A snap hook's mouth is shut by this hinged part, which also ties the bowl's tip to the head. Datum: bowl's centre, x to the back, z up (mm).

- Hinge pin: 5.97 diameter at x −14.6, z −16.8, in a fork slot 10 wide that ends at x 5.5.
- Tie force: about 1.4 kN, taken on a ledge at z 35.00 ± 0.02, x −15.5 to −12.8, with a wall behind it. The head's front is at x −16.5, 26 wide.
- Lock: a plunger leaves the head at z 29.9, rising forward at 19°. It stands out 8, tapering from 7.94 to 7, with a blunt end. It must lock only, never carry the tie force, and never half-latch.
- Bars lie in a bowl of radius 16.5 and must not bear on this part when shut. On opening it should lift them out.
- Shut by thumb, in salt water.
- 2,000 a year.

Two widths are needed: a 26 mm limb to match the head and a 9 mm tongue to pass the fork. One 316 investment casting gives both; pivot, lip and seat are then machined.

The lip hangs over the ledge straight above the hinge, so the tie force does not turn the arm. Its underside is at z 35.05, leaving a gap of 0.05. A groove lets it pass over the plunger's nose.

The seat is an 8.2 hole set 0.1 low. Its roof clears the tapered nose by about 0.2, so the nose carries no tie force. A spot face above the seat gives the blunt nose a square landing when the arm is not home, so it cannot wedge there.

The tongue runs on past the hinge as a heel. Shut, it lies 0.35 under the bowl; as the arm falls open, it rises and lifts the bar. Hub bosses 9.8 wide keep the tongue off the fork, and four shallow scallops give the thumb a grip.

The part in FreeCAD (millimetres):

```python
"""Arm."""

import math

import FreeCAD as App
import Part
from FreeCAD import Vector

LIP_STOCK = 0.5
BOWL_R, OUTER_R = 16.5, 28
TOP = 39.5
FRONT = -16.5
STEP_Z = 35
STEP_R = 1
BODY_T = 26
TIP_R = (OUTER_R - BOWL_R) / 2
HINGE_ANGLE = math.radians(229)
HINGE = Vector(math.cos(HINGE_ANGLE), 0, math.sin(HINGE_ANGLE)) * (BOWL_R + TIP_R)
SLOT_W = 10
PIN_HOLE = 6
ARM_BACK, ARM_TIP = -29, Vector(-20.3, 0, 40.2)
LIMB_R = (FRONT - ARM_BACK) / 2
HEEL_ANGLE, HEEL_CORNER, HEEL_END_R = 286, Vector(-2, 0, -27.8), 22
HEEL_DROP = 0.35  # shut, the heel lies so far under the bowl: a straight pin bears on the cheeks alone
LIP_X, LIP_TOP = -13.4, 39.4
LIP_GAP = 0.05
LIP_Z = STEP_Z + LIP_GAP
GROOVE_D, GROOVE_Z = 8, 32.7  # lets the lip pass over the nose
LAND_RISE, LAND_DEPTH = 2.4, 2.6  # a spot face over the seat: the nose goes home or lands square, and cannot wedge
LIP_R, HEEL_R, LIMB_EDGE, TONGUE_EDGE = 1.3, 2.5, 1.2, 1
LIMB_W, LIMB_BACK_W, TONGUE_W = BODY_T, BODY_T - 4, SLOT_W - 1
HUB_D, HUB_W = 9, SLOT_W - 0.2  # bosses that keep the tongue off the cheeks
GRIPS, GRIP_START, GRIP_PITCH, GRIP_R, GRIP_DEPTH = 4, 5.5, 6, 5, 0.4
SEAT_D, SEAT_DROP = 8.2, 0.1  # a through hole whose roof clears the nose by 0.2: the plunger only locks
BORE_Z, BORE_SLOPE = 29.9, math.radians(19)
NOSE = 8
BORE_AXIS = Vector(math.cos(BORE_SLOPE), 0, -math.sin(BORE_SLOPE))
BORE_UP = Vector(math.sin(BORE_SLOPE), 0, math.cos(BORE_SLOPE))
SEAT = Vector(FRONT, 0, BORE_Z) - BORE_UP * SEAT_DROP
Y = Vector(0, 1, 0)


def back_radius(end):
    """The radius of the arc that leaves (ARM_BACK, 0) upright and runs to the end point."""
    dx = end.x - ARM_BACK
    return (dx**2 + end.z**2) / (2 * dx)


def saddle_point(angle):
    """The point of the heel's saddle at an angle in degrees."""
    r, a = BOWL_R + HEEL_DROP, math.radians(angle)
    return Vector(HEEL_DROP + r * math.cos(a), 0, r * math.sin(a))


def radius_arc(start, end, radius):
    """The short arc in the XZ plane that bulges to the right on the way from start to end."""
    chord = end - start
    sag = radius - math.sqrt(radius**2 - (chord.Length / 2) ** 2)
    right = Vector(chord.z, 0, -chord.x).normalize()
    return Part.Arc(start, (start + end) * 0.5 + right * sag, end).toShape()


def plate(edges, width):
    """A plate with an outline in the XZ plane, centred on that plane."""
    face = Part.Face(Part.Wire(edges))
    return face.translated(Y * (-width / 2)).extrude(Y * width)


def round_corners(shape, radius, corners):
    """Fillet the edges whose middles are the given corners of the outline."""
    edges = [
        e for e in shape.Edges
        if any(e.CenterOfMass.distanceToPoint(c) < 0.01 for c in corners)
    ]
    return shape.makeFillet(radius, edges)


def heel_outline():
    """The edges of the tongue's outline, with its lowest corner rounded."""
    back, front = Vector(ARM_BACK, 0, 0), Vector(FRONT, 0, 0)
    end = saddle_point(HEEL_ANGLE)
    back_r = back_radius(HEEL_CORNER)
    c1 = radius_arc(back, HEEL_CORNER, back_r).Curve.Center
    c2 = radius_arc(HEEL_CORNER, end, HEEL_END_R).Curve.Center

    # the rounding touches both arcs from inside
    r1, r2 = back_r - HEEL_R, HEEL_END_R - HEEL_R
    d = (c2 - c1).Length
    u = (c2 - c1).normalize()
    along = (r1**2 - r2**2 + d**2) / (2 * d)
    across = math.sqrt(r1**2 - along**2)
    c = c1 + u * along + Vector(-u.z, 0, u.x) * across
    t1 = c1 + (c - c1) * (back_r / r1)
    t2 = c2 + (c - c2) * (HEEL_END_R / r2)

    return [
        radius_arc(back, t1, back_r),
        radius_arc(t1, t2, HEEL_R),
        radius_arc(t2, end, HEEL_END_R),
        Part.Arc(end, saddle_point((180 + HEEL_ANGLE) / 2), front).toShape(),
        Part.LineSegment(front, back).toShape(),
    ]


def arm_casting():
    """The arm in its shut place, without the bosses of its hub."""
    lip = LIP_Z - LIP_STOCK
    front, back = Vector(FRONT, 0, 0), Vector(ARM_BACK, 0, 0)
    back_r = back_radius(ARM_TIP)
    step = Vector(FRONT, 0, lip)
    lip_top, lip_bottom = Vector(LIP_X, 0, LIP_TOP), Vector(LIP_X, 0, lip)
    limb = plate(
        [
            Part.Arc(front, Vector(FRONT - LIMB_R, 0, -LIMB_R), back).toShape(),
            radius_arc(ARM_TIP, back, back_r),
        ]
        + Part.makePolygon([ARM_TIP, lip_top, lip_bottom, step, front]).Edges,
        2 * LIMB_W,
    )
    limb = round_corners(limb, STEP_R, [step])
    limb = round_corners(limb, LIP_R, [ARM_TIP, lip_top, lip_bottom])

    # the limb's sides are crowned toward its back
    crown_x = LIP_X + 1
    run, fall = crown_x - (ARM_BACK - 1), (LIMB_W - LIMB_BACK_W) / 2
    crown_r = (run**2 + fall**2) / (2 * fall)
    for side in (1, -1):
        base = Vector(crown_x, side * (LIMB_W / 2 - crown_r), -2 * TOP)
        limb = limb.common(Part.makeCylinder(crown_r, 4 * TOP, base))
    limb = limb.removeSplitter()
    sides = [f for f in limb.Faces if abs(f.CenterOfMass.y) > LIMB_W / 4]
    limb = limb.makeFillet(LIMB_EDGE, [e for f in sides for e in f.Edges])

    # thumb grip
    reach = back_r + GRIP_R - GRIP_DEPTH
    turns = [(GRIP_START + i * GRIP_PITCH) / back_r for i in range(GRIPS)]
    for a in turns:
        base = Vector(ARM_BACK + back_r - reach * math.cos(a), -LIMB_W, reach * math.sin(a))
        limb = limb.cut(Part.makeCylinder(GRIP_R, 2 * LIMB_W, base, Y))

    tongue = plate(heel_outline(), TONGUE_W)
    rims = [e for e in tongue.Edges if isinstance(e.Curve, Part.Circle)]
    tongue = tongue.makeFillet(TONGUE_EDGE, rims)
    return limb.fuse(tongue).removeSplitter()


hub_base = HINGE - Y * (HUB_W / 2)
hub = Part.makeCylinder(HUB_D / 2, HUB_W, hub_base, Y)
pin_hole = Part.makeCylinder(PIN_HOLE / 2, HUB_W, hub_base, Y)

# the lip's underside
underside = Part.makeBox(
    GROOVE_D, 2 * LIMB_W, GROOVE_D, Vector(FRONT, -LIMB_W, LIP_Z - GROOVE_D)
)
underside = underside.makeFillet(
    STEP_R, [e for e in underside.Edges if abs(e.CenterOfMass.y) < 0.01]
)

groove = Part.makeCylinder(GROOVE_D / 2, NOSE, Vector(FRONT, 0, GROOVE_Z), Vector(1, 0, 0))
land = Part.makeCylinder(
    GROOVE_D / 2, NOSE, SEAT - BORE_AXIS * LAND_DEPTH + BORE_UP * LAND_RISE, BORE_AXIS
)
seat = Part.makeCylinder(SEAT_D / 2, 4 * NOSE, SEAT - BORE_AXIS * (2 * NOSE), BORE_AXIS)

result = arm_casting().fuse(hub).removeSplitter()
for tool in (pin_hole, underside, groove, land, seat):
    result = result.cut(tool)
result = result.removeSplitter()
Part.show(result)
```
